- Keeps water out between a plastic deck hatch and its flat seat on a floating rescue craft, rated IP68.
- Datum: x across and y forward from a point on the seat.
- Hatch outline: radius 74.5 about y -14, tapering to 114 wide at y 75, with a 6 mm notch in the middle of that edge.
- The hatch bears on a 2.5 mm rim along this outline and on 12 mm bosses at ten screws: (0, 57), (0, -74), (±46, 61), (±54, 21), (±60, -19), (±43, -58).
- In each boss a 7 mm stop holds the hatch 2.3 mm above the seat.
- Hatchway: 88 x 94 mm, corners 14, centred at y -2.
- Four bracket feet, 15 mm wide at x ±20, lie on the seat and reach 61 mm fore and aft of the hatchway's middle. They are 1.5 mm thick with square corners, and a strip of the same sheet metal joins each pair, on the seat out to 50 mm from that middle.
- Opened for repairs and closed again.
- 1,000 needed yearly.

The gap is fixed at 2.3 mm by the stops, so the sheet's free thickness sets the squeeze. A 3 mm sheet gives 0.7 mm, or 23%, and silicone recovers when the hatch is opened again.

A flat sheet needs only a steel-rule die, so every feature is an outline. The outside follows the hatch, which puts rubber under the whole 2.5 mm rim. The inside follows the hatchway.

Ten holes of 7.4 mm let the stops through with 0.2 mm all round. Rubber stays under the rest of each 12 mm boss, so water that gets past a screw head is held there. At least 4.3 mm of sheet is left between any of these holes and the sheet's inner edge.

The bracket feet lie on the seat itself, so two slots, 16 mm wide and 123 mm long, leave 0.5 mm along their straight edges. The slots' corner radii are only 1 mm, which clears the feet's square corners by 0.3 mm; the feet would reach 1.2 mm into radii of 4.5 mm, and lift the sheet off the seat. The strip between each pair of feet would lift it too, as it would lie under 3 mm of a sheet cut to the hatchway's 94 mm. Between the slots the cut-out is therefore 102 mm long, about the same middle. That clears the strips by 1 mm and leaves 4.3 mm of sheet at the front screw's hole, which still reaches past its boss.

The part in build123d (millimetres):

```python
"""Hatch gasket. Its y is 755 more than the brief's; z = 0 is the seat."""

import math
from build123d import *

CROWN_Z = 755
HATCH_AFT_Z = 741
HATCH_R = 74.5
HATCH_FRONT_Z = 830
HATCH_FRONT_HALF = 57
HATCH_NOTCH = 6
GASKET = 3
STOP_D = 7
HATCH_SCREWS = [(0, 812), (0, 681), *((side * x, z) for x, z in ((46, 816), (54, 776), (60, 736), (43, 697)) for side in (1, -1))]
OPENING, OPENING_R, BAY_Z = (88, 94), 14, 753  # under the hatch
HANGER_FOOT = (15, 61)
HANGER_SCREW = (20, 56)
HANGER_STRIP = 50  # from the hatchway's middle to the edge of the metal between two feet
SIDES = (1, -1)  # starboard, port


def pair(place, pitch):
    return [place * Pos(side * pitch / 2, 0) for side in SIDES]


def hatch_outline(grown=0):
    """A shield: round aft, tapering forward, with a shallow notch between two ears."""
    with BuildSketch() as outline:
        with BuildLine():
            ear = Vector(HATCH_FRONT_HALF, HATCH_FRONT_Z - HATCH_AFT_Z)
            tangent = (HATCH_R * ear.normalized()).rotate(Axis.Z, -math.degrees(math.acos(HATCH_R / ear.length)))
            side = Line((HATCH_FRONT_HALF, HATCH_FRONT_Z), tangent + (0, HATCH_AFT_Z))
            RadiusArc(side @ 1, (0, HATCH_AFT_Z - HATCH_R), HATCH_R)
            Polyline(side @ 0, (40, HATCH_FRONT_Z), (27, HATCH_FRONT_Z - HATCH_NOTCH), (0, HATCH_FRONT_Z - HATCH_NOTCH))
            Line((0, HATCH_FRONT_Z - HATCH_NOTCH), (0, HATCH_AFT_Z - HATCH_R))
        make_face()
        fillet(outline.vertices().filter_by(lambda v: v.X > 1 and v.Y > CROWN_Z + 50), 12)
        mirror(about=Plane.YZ)
        if grown:
            offset(amount=grown)
    return outline.sketch


with BuildPart() as gasket:
    with BuildSketch():
        add(hatch_outline())
        with Locations((0, BAY_Z)):
            RectangleRounded(*OPENING, OPENING_R, mode=Mode.SUBTRACT)
            Rectangle(2 * HANGER_SCREW[0], 2 * HANGER_STRIP + 2, mode=Mode.SUBTRACT)  # for the strips between the feet; its corners fall in the slots
            with Locations(*pair(Pos(), 2 * HANGER_SCREW[0])):  # for the hangers' feet
                RectangleRounded(HANGER_FOOT[0] + 1, 2 * HANGER_FOOT[1] + 1, 1, mode=Mode.SUBTRACT)
        with Locations(*HATCH_SCREWS):
            Circle(STOP_D / 2 + 0.2, mode=Mode.SUBTRACT)
    extrude(amount=GASKET)

result = gasket.part
```
